A spinning disc on a spraying drone throws its liquid off as a film. This part rides on the disc, covers its vanes and breaks the film into drops.
- Datum: the tops of twelve radial vanes, each 1.8 mm wide there, with their tips on an 80.8 mm circle.
- The disc is acetal, 82 mm across. Its wet face is 6.5 mm below the datum and its underside 9 below.
- Liquid comes from a fixed skirt, 49.2 mm across, that ends 7 mm above the datum. It must not touch, and splashes must not escape there.
- A fixed valve stands out from the skirt's side, with its underside 16.5 mm above the datum. It must not touch either.
- Speed is up to 12,000 rpm, so the part must run true.
- Crop chemicals; 40,000 a year.

I choose acetal, like the disc, so that the two can be welded ultrasonically without screws to unbalance them. Between two flat faces nothing concentrates the ultrasound, and the weld is weak and uneven. So three ridges, 1 mm wide and 0.5 mm high with a sharp edge, run round the ring's underside on circles of 71, 75 and 79 mm. Each crosses all twelve vanes, which gives every vane 5.4 mm of sharp edge to melt. Ridges along the vanes would have to be turned to lie over them; these meet the vanes however the ring is turned. Until they melt they hold the ring 0.5 mm up, and its 1.2 mm rim still reaches 0.7 mm down over the vane tips.

The part is a flat ring, 94 mm across and 2.5 mm thick, that lies on the outer 6 mm of the vanes. From its inner edge a cone rises 14 mm to a 53 mm mouth. The mouth surrounds the fixed skirt with nearly 2 mm of clearance and overlaps it by 7 mm, so liquid stays in. Its top runs 2.5 mm below the valve.

Thirty square teeth, 3 x 3 mm at the root and 2.2 mm at the tip, hang 8 mm down outside the disc. They cross the level of the wet face, so they cut up the film as it leaves. At full speed one tooth pulls outward with about 5.4 N; 3.6 mm from the root, that bends it to about 4 MPa there.

A low rim underneath, 81.2 mm inside, fits over the vane tips with 0.2 mm a side and finds the ring's place for welding. It doesn't centre it well enough alone: 0.2 mm off centre, the 24 g ring would shake the disc with over 7 N at full speed. So the welding jig must hold the disc by its bore and the ring by its outer edge, true to each other within 0.05 mm, which leaves under 2 N.

The model, in CadQuery:

```python
"""Tooth ring."""

from math import radians, tan
import cadquery as cq

HEAD_D = 50
DISC_D = 82
RING_D = 94
RING_TEETH = 30


def turned(profile):
    """A profile of (radius, z), revolved about z."""
    return cq.Workplane("XZ").polyline(profile).close().revolve(360, (0, 0, 0), (0, 1, 0))


def make_tooth_ring():
    """Welded onto the disc's vanes, on z = 0; its teeth break up the film that leaves the disc."""
    r, well = RING_D / 2, HEAD_D / 2 + 1.5
    cover = turned([(well + 8, 0), (r, 0), (r - 0.2, 2.5), (well + 9.5, 2.5), (well + 2.7, 14), (well, 14)])

    tip = 3 - 2 * 8 * tan(radians(3))
    tooth = cq.Workplane("XY").rect(3, 3).workplane(offset=-8).rect(tip, tip).loft(ruled=True).val()
    teeth = (
        cq.Workplane("XY")
        .polarArray(r - 2, 0, 360, RING_TEETH)
        .eachpoint(lambda loc: tooth.moved(loc))
    )
    cover = cover.union(teeth)

    # finds its place on the vanes' tips; the welding jig centres it
    cover = cover.union(
        cq.Workplane("XY").circle((DISC_D + 2) / 2).circle((DISC_D - 0.8) / 2).extrude(-1.2)
    )

    # sharp ridges across the vanes' tops, where the weld starts
    for at in (35.5, 37.5, 39.5):
        cover = cover.union(turned([(at - 0.5, 0), (at, -0.5), (at + 0.5, 0)]))
    return cover


result = make_tooth_ring()
```
